- Joins a lift motor to a drone's arm, houses the motor's controller and sheds its heat.
- Datum: where rotor axis (z, up) and arm axis (x, outward) cross.
- Arm: tube 25 mm outside, ending at x = −41, with a 3.05 mm hole on top at x = −49.
- Motor: 56 mm flange seated at z = 13.5; spigot 15.94 × 2 mm; four M3 on a 25 mm circle, the first at 15°. Three pins in soft 4.2 mm bushes, squeezed into 4 mm holes, 19.5 mm out along 60° and 7.8 mm apart.
- Controller: 50 mm round board, back at z = 8, three M3 screws on a 21 mm radius at 0, 120 and 240°. A soft pad fills 3 mm above it; components need 15 mm below.
- Cover: a plastic disc, 52.3 × 1.8 mm, closes the pod from below, flush with its rim at z = −13, on the controller's three screws.
- Leads come from the tube through a plug grommet, 22 mm across, 5 mm long.
- Loads: 35 N up, 0.7 N m about z.
- Outdoors; 12,000 a year.

Heat, stiffness and 12,000 pieces a year point to one aluminium die casting. A moulded plastic pod would trap the controller's heat.

The shell is a cup, 57.4 mm across, open below. Its deck lies between z = 11 and 13.5: the motor bolts on above, and the pad presses against it below. Three bosses come down to z = 8 and set the pad's gap.

A neck, 29 mm outside, grips 33 mm of the tube. It is slit underneath, and two M3 screws, 18 mm apart, close it; their threads are in the lugs, so there are no loose nuts. Friction alone could let the motor roll round the arm, so a set screw at x = −49 enters the tube's hole. Three fins on each side brace the neck against the cup and add cooling surface.

Casting isn't true enough for the motor's seat and the tube's bore. Both carry stock and are machined, with all the holes.

The part in build123d (millimetres):

```python
"""Pod."""

from math import cos, radians, sin, sqrt, tan
from build123d import *

DRAFT = 1.0
M3 = 3
M3_CLEAR = 3.4
SLIT = 1.6
KEY_D = 3
KEY_IN = 8
POD_D, POD_BOTTOM, POD_TOP, POD_DECK, POD_MOUTH_D = 57.4, -13, 13.5, 11, 52.8
NECK_D, NECK_END, NECK_SEAT, NECK_WAY, NECK_BORE = 29, -74, -41, 20, 25.1
CLAMP_XS, CLAMP_Z, CLAMP_D, CLAMP_HALF = (-66, -48), -16, 8.5, 6.5
FIN_ZS, FIN_T, FIN_START, FIN_END = (-4.5, 0, 4.5), 2.2, -43, -13
MOTOR_TURN = 60  # motor and controller are clocked so in the pod
ESC_BACK_Z = 8
ESC_SCREW_R = 21
PHASE_HOLES, PHASE_HOLE_D = [(19.5, y) for y in (-7.8, 0, 7.8)], 4
MOTOR_PCD = 25
PILOT_D = 16
ADD, CUT, KEEP, ASIDE = Mode.ADD, Mode.SUBTRACT, Mode.INTERSECT, Mode.PRIVATE


def slope(angle):
    return tan(radians(angle))


def spun(point, angle):
    x, y, a = point[0], point[1], radians(angle)
    return (x * cos(a) - y * sin(a), x * sin(a) + y * cos(a))


def circle_of(radius, count, start=0):
    return [spun((radius, 0), start + 360 * k / count) for k in range(count)]


def both_sides(points):
    return points + [(x, -y) for x, y in reversed(points)]


def outline(points, radius=0):
    if sum(a[0] * b[1] - b[0] * a[1] for a, b in zip(points, points[1:] + points[:1])) < 0:
        points = points[::-1]
    with BuildSketch() as sketch:
        Polygon(*points, align=None)
        if radius:
            fillet(sketch.vertices(), radius)
    return sketch.sketch


def oblong(x0, x1, y0, y1, radius=0):
    return outline([(x0, y0), (x1, y0), (x1, y1), (x0, y1)], radius)


def centred(size, radius=0):
    return oblong(-size[0] / 2, size[0] / 2, -size[1] / 2, size[1] / 2, radius)


def discs(d, centres=((0, 0),)):
    with BuildSketch() as sketch:
        with Locations(*centres):
            Circle(d / 2)
    return sketch.sketch


def bar(a, b, width):
    """A slot shape from a to b."""
    run = Vector(b) - Vector(a)
    with BuildSketch() as sketch:
        with Locations((Vector(a) + Vector(b)) / 2):
            SlotCenterToCenter(run.length, width, rotation=Vector(1, 0).get_signed_angle(run, Vector(0, 0, 1)))
    return sketch.sketch


def prism(sketch, start, end, plane=Plane.XY, mode=ADD):
    return extrude(plane.offset(start) * sketch, end - start, dir=plane.z_dir, mode=mode)


def drafted(sketch, start, end, angle=DRAFT, plane=Plane.XY, mode=ADD):
    """An extrusion that has the sketch's size at its start and narrows toward its end."""
    way = plane.z_dir * (1 if end > start else -1)
    solids = prism(sketch, start, end, plane, ASIDE).solids()
    neutral = Plane(plane.offset(start).origin, z_dir=way)
    return BasePartObject(Part([s.draft([f for f in s.faces() if abs(f.normal_at().dot(way)) < 0.5], neutral, angle) for s in solids]), mode=mode)


def turned(profile, plane=Plane.XY, mode=ADD):
    """A profile of (radius, height) revolved about the plane's normal."""
    section = Plane(plane.origin, x_dir=plane.x_dir, z_dir=-plane.y_dir)
    return revolve(section * outline(profile), Axis(plane.origin, plane.z_dir), mode=mode)


def holes(d, centres, start, end, plane=Plane.XY):
    prism(discs(d, centres), start, end, plane, CUT)


MOTOR_SCREWS = circle_of(MOTOR_PCD / 2, 4, 45)
ESC_SCREWS = circle_of(ESC_SCREW_R, 3)
POD_WAY = [(NECK_WAY / 2 + 0.4, NECK_SEAT), (NECK_WAY / 2, 3.5 - POD_MOUTH_D / 2), (0, 3.5 - POD_MOUTH_D / 2)]  # for the leads


def pod_casting(stock=0):
    """The pod before its holes are cut; stock lies on the motor seat and in the tube's bore."""
    r, neck, mouth, lean = POD_D / 2, NECK_D / 2, POD_MOUTH_D / 2, slope(1.5)
    with BuildPart() as clamp:
        turned([(0, NECK_END), (neck - 0.6, NECK_END), (neck, NECK_END + 0.6), (neck, -r + 8), (0, -r + 8)], Plane.YZ)
        for z, way in ((POD_TOP - 1.2, 1), (POD_BOTTOM + 0.7, -1)):
            prism(outline([(0, z), (-r - 1, z), (NECK_SEAT + 2, way * (neck + 0.5)), (0, way * (neck + 0.5))]), -neck, neck, Plane.XZ, CUT)
    with BuildPart() as lug:
        drafted(centred((CLAMP_D + 0.6, 2 * CLAMP_HALF + 0.2)), -10, CLAMP_Z - CLAMP_D, DRAFT)
        with BuildSketch(Plane.XZ):
            with Locations((0, CLAMP_Z)):
                Circle(CLAMP_D / 2)
            Polygon((-CLAMP_D / 2, CLAMP_Z), (CLAMP_D / 2, CLAMP_Z), (CLAMP_D / 2 + 0.2, -10), (-CLAMP_D / 2 - 0.2, -10), align=None)
        extrude(amount=neck, both=True, mode=KEEP)
    with BuildPart() as fins:
        reach = sqrt(r ** 2 - FIN_END ** 2) - 0.6
        for z in FIN_ZS:
            thick, thin = FIN_T / 2 + 0.5, FIN_T / 2 - 0.3
            prism(outline([(0, z - thick), (r, z - thin), (r, z + thin), (0, z + thick), (-r, z + thin), (-r, z - thin)]), FIN_START, FIN_END, Plane.YZ)
        side = [(FIN_END, reach), (FIN_END - 6, reach - 1.2), (FIN_START + 2, neck + 1.5), (FIN_START, neck - 1.8)]
        prism(outline(both_sides(side)), -neck, neck, mode=KEEP)
    with BuildPart() as pod:
        top = r - POD_TOP * lean
        turned([(0, POD_BOTTOM), (r + POD_BOTTOM * lean, POD_BOTTOM), (r, 0), (top, POD_TOP - 0.6), (top - 0.6 - stock, POD_TOP + stock), (0, POD_TOP + stock)])
        add([clamp.part, fins.part])
        with Locations(*[(x, 0) for x in CLAMP_XS]):
            add(lug.part)
        turned([(0, POD_BOTTOM), (mouth, POD_BOTTOM), (mouth - 0.8, POD_DECK - 1), (mouth - 1.8, POD_DECK), (0, POD_DECK)], mode=CUT)
        for at in ESC_SCREWS:
            drafted(bar(at, tuple(v * (mouth - 2.4) / ESC_SCREW_R for v in at), 7), POD_DECK + 0.5, ESC_BACK_Z, 3)
        bore = NECK_BORE / 2 - stock
        turned([(0, NECK_END), (NECK_BORE / 2 + 0.5, NECK_END), (bore + 0.4 * stock, NECK_END + 0.5 + 0.6 * stock), (bore - 0.6 * stock, NECK_SEAT), *POD_WAY],
               Plane.YZ, CUT)
        prism(outline([(-SLIT / 2, -8), (SLIT / 2, -8), (SLIT / 2 + 0.4, -22), (-SLIT / 2 - 0.4, -22)]), NECK_END, NECK_SEAT - 1, Plane.YZ, CUT)
    return pod.part


with BuildPart() as pod:
    add(pod_casting())
    holes(PILOT_D, [(0, 0)], POD_DECK, POD_TOP)
    holes(M3_CLEAR, [spun(p, MOTOR_TURN) for p in MOTOR_SCREWS], POD_DECK, POD_TOP)
    holes(PHASE_HOLE_D, [spun(p, MOTOR_TURN) for p in PHASE_HOLES], POD_DECK, POD_TOP)
    holes(M3, ESC_SCREWS, ESC_BACK_Z, POD_TOP)
    holes(KEY_D, [(NECK_SEAT - KEY_IN, 0)], 0, NECK_D)
    holes(M3, [(x, CLAMP_Z) for x in CLAMP_XS], -CLAMP_HALF - 1, 0, Plane.XZ)
    holes(M3_CLEAR, [(x, CLAMP_Z) for x in CLAMP_XS], 0, CLAMP_HALF + 1, Plane.XZ)

result = pod.part
```
